- A pivot used three times in the reversing gear of a model engine: 1,200 a year.
- In each place a steel link, 6 mm thick with a 6 mm reamed eye, swings on it.
- Datum: the flat face that the pivot stands on, with an M4 thread square to it. In two places the thread goes through 6 mm of steel, and nothing may stick out behind. In the third it is 7.5 mm deep in cast iron.
- The link needs about 0.3 mm of play on each side and must not come off.
- Worst load: 280 N across, at the middle of the link, if a pupil forces the lever against a jam.
- A school technician must be able to remove it.
- Lightly oiled, indoors.

A rivet would be cheaper, but a technician could not undo it. So this is a shouldered screw: the shoulder is tightened hard against the face, and the link turns freely on it. Removable thread-locking compound in the clean thread keeps the swinging link from working the screw loose.

The shoulder is 5.95 mm across and 6.6 mm long, which is the link plus 0.3 mm on each side. The M4 thread is 6 mm long and ends flush in the thinnest place. A 10 mm head overlaps the eye by 2 mm all round, and has a 1.5 mm slot for a plain screwdriver.

A thread relief lets the shoulder seat squarely. It is also the weakest section, 3 mm across, and the thread takes hold only at its far end, 1.2 mm below the face: 280 N × (3.3 + 1.2) mm / 2.65 mm³ = 475 MPa, if the seat gives no help. The screws are specified in cold-drawn free-cutting steel, 11SMnPb30, which yields near 400 MPa and could bend. The steel must change to 42CrMo4 bar, bought quenched and tempered to about 30 HRC, which yields near 700 MPa. The screws are blackened.

The part in CadQuery (millimetres):

```python
"""Long pivot screw."""

import cadquery as cq

THICK_SHEET = 6
GAP = 0.3  # play on each side of a link
PIN_D, HEAD_D, HEAD_T, PIN_THREAD = 6, 10, 2.5, 6
LONG_PIVOT_SCREW = (PIN_D, THICK_SHEET + 2 * GAP, 4, PIN_THREAD, HEAD_D, HEAD_T)
SCREW_SLOT, SLOT_DEPTH, HEAD_EDGE, RUNNING = 1.5, 1.2, 0.6, 0.05  # RUNNING comes off the shoulder's diameter
UNDERCUT = {4: (3, 1.2), 5: (3.8, 1.2), 6: (4.6, 1.5)}  # thread reliefs: diameter and width


def threaded_end(d, length):
    """Half section of a stud, from its shoulder out: relief, thread, chamfer."""
    r, root, width = d / 2, UNDERCUT[d][0] / 2, UNDERCUT[d][1]
    return [(root, 0), (root, width), (r, width), (r, length - r + root), (root, length)]


def turned(profile):
    """The body of a half section of (radius, z) points."""
    return (
        cq.Workplane("XZ")
        .polyline([(0, profile[0][1]), *profile, (0, profile[-1][1])])
        .close()
        .revolve(360, (0, 0), (0, 1))
    )


def stud(d, length, z, way):
    """Half section of a thread that stands on level z and points up (1) or down (-1)."""
    return [(r, z + way * out) for r, out in threaded_end(d, length)][::way]


def screw_profile(d, length, thread, thread_l, head, head_t):
    r, top = (d - RUNNING) / 2, length + head_t
    return [*stud(thread, thread_l, 0, -1), (r, 0), (r, length), (head / 2, length), (head / 2, top - HEAD_EDGE), (head / 2 - HEAD_EDGE, top)]


profile = screw_profile(*LONG_PIVOT_SCREW)

screw = (
    turned(profile)
    .faces(">Z")
    .workplane()
    .rect(20, SCREW_SLOT)
    .cutBlind(-SLOT_DEPTH)
)

result = screw
```
